The right side of an indoor transport robot needs a cover that a fitter can pull off by hand and that survives knocks from carts. Take x forward from the axle, y outward from the centreline, z up from the ground. It spans z 45 to 383, between bowed seams at x 227 and -235 at mid-height, and meets the top plate's edge at y 212. Its magnets have outer faces at y 233, at x/z 140/320, -170/320, -190/130, 150/150 and ±70/64, and at y 226, at ±65/262. A round lamp, 184 mm across and 21 mm deep, mounts at x 0, z 201 with its back at y 229, on three evenly spaced screws of 2.9 mm at 66 mm radius, one of them straight below its centre, with a plug 62 mm above its centre that needs a 14 mm hole. A safety laser looks out ahead of x 122, between z 174 and 223. A removable corner panel fills the top rear, above z 337 and behind a line that leans 29 degrees, from x -88 at the top to x -113.5 at z 337, where the corner is rounded to 28 mm. Production is 800 a year.

A panel of about 460 × 340 mm at 800 a year suits thermoforming, because an injection mould this size would be hard to pay back. I form it from polycarbonate, which takes knocks without cracking, then rout the edges and holes and paint it. The wall is 3 mm once formed, so the sheet starts nearer 4 mm: the lamp's recess stretches it by about a quarter.

The face lies at y 236, so its inside meets the magnets at 233. Everything is shaped to leave the tool in one direction. The top lip and the laser's slot have 3 degrees of draft, and the lamp's recess leans 12 degrees. The recess floor is at y 229, and a raised ring round it reaches y 244 at its rounded crest, so the lamp stands only 6 mm proud.

The sheet can't fill a sharp corner, and a knock could start a crack there. So the foot of the recess and of its ramp into the slot is rounded to 3 mm on the outside and, a wall's thickness more, 6 mm on the inside. The lamp, 92 mm in radius, still has a flat floor behind all of it. In the laser's opening the rounding fills only the two rear corners, 5.6 mm along x and 2.9 mm in height, and the flat beam passes between them.

Towards the front the recess runs out into the slot and falls away to y 214, where the router opens it for the laser. The top lip turns in to the same depth, 2 mm from the top plate. The corner panel's opening has a 1 mm allowance for the gap, and the bowed ends are rounded to 2 mm.

The part in build123d (millimetres):

```python
"""Right skin, shaped as the left one and then mirrored: outward, the brief's +y, is -Y in the result."""

import functools
import math
from typing import NamedTuple
from build123d import *

TOP, SKIRT, SIDE, SKIN = 383, 45, 236, 3
SLOT_LO, SLOT_HI = 174, 223
LIP_Y = 214
SEAM = 2
DRAFT = 3
EDGE_R = 5
FRONT_SEAM = ((195, SKIRT), (227, 205), (186, TOP))  # (x, z) on the side skins' bowed ends
REAR_SEAM = ((-206, SKIRT), (-235, 192), (-190, TOP))
SEAM_R = 2  # the bowed ends are rounded over
HATCH_Z, HATCH_X, HATCH_LEAN, HATCH_R = 337, -88, 29, 28
DISC_Z = 201
BOSS_R, BOSS_Y, WELL_R, WELL_Y, WELL_LEAN = 144, 245, 104, 229, 12  # the raised ring, and the well that the light disc sits in
RAMP = ((97, WELL_Y), (122, LIP_Y))  # where the well's floor falls away into the laser slot
FOOT_R = 3  # outside radius at the foot of the well and of its ramp, which the sheet can fill
WAIST = 198
DISC_BOSS_R = 66
LIGHT_LEAD = (0, 62, 14)
DISC_BOSSES = (30, 150, 270)
PCB = 1.6
PITCH = {3: 0.5, 4: 0.7, 5: 0.8, 6: 1, 8: 1.25}
CLEARANCE = {2.9: 3.4, 3: 3.4, 4: 4.5, 5: 5.5, 6: 6.6, 8: 9}
DOWN = (0, 0, -1)
LEFT = (0, 1, 0)
SIDES = (1, -1)  # left, right
ON_END = (Align.CENTER, Align.CENTER, Align.MIN)


def tan(degrees):
    return math.tan(math.radians(degrees))


def polar(radius, degrees, about=(0, 0)):
    return (about[0] + radius * math.cos(math.radians(degrees)), about[1] + radius * math.sin(math.radians(degrees)))


def seam_x(way, z):
    """How far the side skin reaches toward that end at height z."""
    arc = Edge.make_three_point_arc(*(FRONT_SEAM if way > 0 else REAR_SEAM))
    return way * arc.arc_center.X + math.sqrt(arc.radius**2 - (z - arc.arc_center.Y) ** 2)


class Screws(NamedTuple):
    """A set of like screws; grip: from under the head to where the tapped piece begins."""
    standard: str
    size: float
    length: float
    grip: float
    places: list

    @property
    def depth(self):
        return math.ceil(self.length - self.grip + 2 * PITCH[self.size])

    def first(self, count):
        return self._replace(places=self.places[:count])

    def at(self, frames):
        return self._replace(places=[frame * place for frame in frames for place in self.places])

    def within(self, frame):
        return self.at([frame.inverse()])


def facing(way, points):
    return [Location(Plane(point, z_dir=way)) for point in points]


DISCS = [Location(Plane((0, s * WELL_Y, DISC_Z), (-s, 0, 0), (0, s, 0))) for s in SIDES]
DISC_SCREWS = Screws("TAPPING", 2.9, 13, SKIN + PCB, facing(DOWN, [(*polar(DISC_BOSS_R, a), -SKIN) for a in DISC_BOSSES]))


def bore(places, d, top, bottom):
    """Round holes from top to bottom, measured along each place's z."""
    with Locations(*[place * Pos(0, 0, min(top, bottom)) for place in places]):
        Cylinder(d / 2, abs(top - bottom), align=ON_END, mode=Mode.SUBTRACT)


def clear(*sets):
    for screws in sets:
        bore(screws.places, CLEARANCE[screws.size], 0.5, -screws.grip - 0.5)
        if screws.standard == "ISO10642":
            head = 1.12 * screws.size
            with Locations(*[place * Pos(0, 0, 0.5 - head) for place in screws.places]):
                Cone(0.5, head + 0.5, head, align=ON_END, mode=Mode.SUBTRACT)


def side_plane(y):
    """Sketches on it read (x, z); it looks toward -Y."""
    return Plane.XZ.offset(-y)


def side_slab(wall, x0, x1, z0):
    with BuildPart() as slab:
        with BuildSketch(Plane.YZ.offset(x0)) as section:
            face, root, top = SIDE - wall, LIP_Y - 14 - wall, TOP - wall
            Polygon((root, z0), (face, z0), (face, top - (face - LIP_Y) * tan(DRAFT)), (root, top + (LIP_Y - root) * tan(DRAFT)), align=None)
            fillet(section.vertices().group_by(Axis.X)[-1].sort_by(Axis.Y)[-1], EDGE_R - wall)
        extrude(amount=x1 - x0)
    return slab.part


@functools.cache
def side_form(wall):
    """The outer (wall 0) or inner face of the left side skin as a solid."""
    axis, floor = Axis((0, 0, DISC_Z), (0, 1, 0)), WELL_Y - wall
    with BuildPart() as slot:
        with BuildSketch(Plane.YZ):
            lo, hi, lean = SLOT_LO - wall, SLOT_HI + wall, 50 * tan(DRAFT)
            Polygon((SIDE - 50, lo + lean), (SIDE + 50, lo - lean), (SIDE + 50, hi + lean), (SIDE - 50, hi - lean), align=None)
        extrude(amount=300)
        with BuildSketch(Plane.XY.offset(SLOT_LO - 20)):
            (x0, y0), (x1, y1) = RAMP
            knee = x0 - wall * tan(math.degrees(math.atan2(y0 - y1, x1 - x0)) / 2)
            # the ramp's plane runs on up through the open well, so that each side of its foot is one straight edge
            Polygon((knee - 2.5 * (x1 - x0), floor - 2.5 * (y1 - y0)), (knee + 2.5 * (x1 - x0), floor + 2.5 * (y1 - y0)), (300, floor + 2.5 * (y1 - y0)), (300, SIDE + 30), align=None)
        extrude(amount=100, mode=Mode.INTERSECT)
        fillet([e for e in slot.edges() if min(e.bounding_box().size.X, e.bounding_box().size.Y) > 20], FOOT_R + wall)
    with BuildPart() as form:
        add(side_slab(wall, -260 - wall, 250 + wall, SKIRT - 20 - wall))
        with BuildSketch(Plane.XY.offset(DISC_Z)):
            Polygon((0, SIDE - 10), (BOSS_R, SIDE - 10), (BOSS_R, SIDE - wall), (WELL_R, BOSS_Y - wall), (0, BOSS_Y - wall), align=None)
        revolve(axis=axis)
        with BuildSketch(Plane.XY.offset(DISC_Z)) as well:
            rim = WELL_R + 0.5 + wall
            Polygon((0, floor), (rim - (BOSS_Y - WELL_Y + wall) * tan(WELL_LEAN), floor), (rim + 10 * tan(WELL_LEAN), BOSS_Y + 10), (0, BOSS_Y + 10), align=None)
            fillet(well.vertices().group_by(Axis.Y)[0].sort_by(Axis.X)[-1], FOOT_R + wall)
        revolve(axis=axis, mode=Mode.SUBTRACT)
        add(slot.part, mode=Mode.SUBTRACT)
        crest = [e for e in form.edges() if e.bounding_box().min.Y > SIDE - wall - 0.01 and (e.bounding_box().min.Y > SIDE - wall + 4 or
                 e.center().X > 0 and e.bounding_box().size.Z < 1 and abs(e.center().Z - DISC_Z) < 40)]
        mouth = [e for e in form.edges() if e.bounding_box().size.Y > 10 and WELL_R - 15 < e.center().X < WELL_R + 2 and abs(e.center().Z - DISC_Z) < 40]
        fillet(crest + mouth, EDGE_R - 1 - wall)
    return form.part


def side_outline():
    with BuildSketch(side_plane(SIDE + 20)) as outline:
        with BuildLine():
            ends = [[(way * seam_x(way, z), z) for z in (SKIRT, WAIST, TOP + 5)] for way in (1, -1)]
            for points in ends:
                ThreePointArc(*points)
            Line(ends[0][0], ends[1][0])
            Line(ends[0][2], ends[1][2])
        make_face()
    return outline.sketch


def round_over(*seams):
    for seam in seams:
        arc = Edge.make_three_point_arc(*seam)
        x, z, _ = arc.arc_center
        with BuildSketch(Plane.XY.offset(z)) as corner:
            with Locations((x + arc.radius - SEAM_R, SIDE - SEAM_R)):
                Rectangle(2 * SEAM_R, 2 * SEAM_R, align=Align.MIN)
                Circle(SEAM_R, mode=Mode.SUBTRACT)
        axis, middle = Axis((x, 0, z), LEFT), 180 * (seam is REAR_SEAM)
        revolve(corner.sketch.rotate(axis, middle - 40), axis, 80, mode=Mode.SUBTRACT)


def hatch_outline(grow):
    with BuildSketch(side_plane(SIDE + 20)) as outline:
        z0, z1, x = HATCH_Z - grow, TOP + 10, HATCH_X + grow / math.cos(math.radians(HATCH_LEAN))
        Polygon((-280, z0), (x - (TOP - z0) * tan(HATCH_LEAN), z0), (x + (z1 - TOP) * tan(HATCH_LEAN), z1), (-280, z1), align=None)
        fillet(outline.vertices().group_by(Axis.Y)[0].sort_by(Axis.X)[-1], HATCH_R + grow)
    return outline.sketch


@functools.cache
def make_left_skin():
    with BuildPart() as skin:
        add(side_form(0))
        add(side_form(SKIN), mode=Mode.SUBTRACT)
        extrude(side_outline(), amount=SIDE + 20 - LIP_Y, dir=(0, -1, 0), mode=Mode.INTERSECT)
        extrude(hatch_outline(SEAM / 2), amount=60, dir=(0, -1, 0), mode=Mode.SUBTRACT)
        round_over(FRONT_SEAM, REAR_SEAM)
        clear(DISC_SCREWS.at(DISCS[:1]))
        bore([DISCS[0] * Pos(*LIGHT_LEAD[:2])], LIGHT_LEAD[2], 1, -SKIN - 1)
    return skin.part


with BuildPart() as skin:
    add(make_left_skin().mirror(Plane.XZ))

result = skin.part
```
